Two rods keep a clamping pad from turning and tilting as a cylinder drives it up and down. Each rod needs a bearing where it passes through a steel bridge plate.

- The rods are ground, hardened steel, 9.525 mm thick, 120 mm apart, and travel 75 mm.
- The plate is 12 mm thick, with a reamed 14 mm hole for each bearing.
- Below the plate a moving part rises to within 4 mm, so nothing may stand out there. The rods stand on this part, each held by an M5 screw in a 5.5 mm hole.
- Above the plate a knob on one rod comes down to 73 mm.
- The pad is 30 mm across and pushes with up to 344 N. It may touch at its rim only.
- A few strokes a minute, little oil, some chips. The yearly need is 40.

A plain bush suits slow strokes, and phosphor bronze runs on hardened steel with little oil. It is turned from bar and reamed.

Length keeps the pad from tilting, and there is room only above. So a collar of 16 mm stands 22 mm high on the plate, and a spigot 11.5 mm long goes into it, ending 0.5 mm short of the underside. That makes 33.5 mm of bearing. If the pad touches at its rim, 344 x 15 = 5.2 N m gives a couple of 154 N, or 77 N at each bush. Even at the bush's ends the pressure stays under 2 MPa.

The spigot is 14.05 mm, a press fit, with a small chamfer to start it. The bore is 9.6 mm. Pressing in closes it by about 0.04 mm inside the plate, so some 0.03 mm is left around the rod there; in the collar the bore keeps its size, and 0.075 mm is left. The plate's holes must be square to it, but need no close spacing: each rod's screw has 0.25 mm of play to every side, and is tightened once the rods stand in their bushes.

The part in CadQuery (millimetres):

```python
"""Guide bush, drawn upside down: the collar's upper end lies on z = 0, and z points down to the spigot, which is pressed into the bridge plate."""

import cadquery as cq

BRIDGE_T = 12
BUSH_D, BUSH_BORE, BUSH_COLLAR, BUSH_FIT = 14, 9.6, (16, 22), 0.05

seat, (wide, high), bore = (BUSH_D + BUSH_FIT) / 2, BUSH_COLLAR, BUSH_BORE / 2
length = high + BRIDGE_T - 0.5

# outline of (radius, length), revolved about z
result = (
    cq.Workplane("XZ")
    .polyline([
        (bore, 0),
        (wide / 2 - 0.5, 0),
        (wide / 2, 0.5),
        (wide / 2, high),
        (seat, high),
        (seat, length - 1),
        (seat - 0.5, length),
        (bore, length),
    ])
    .close()
    .revolve(360, (0, 0), (0, 1))
)
```
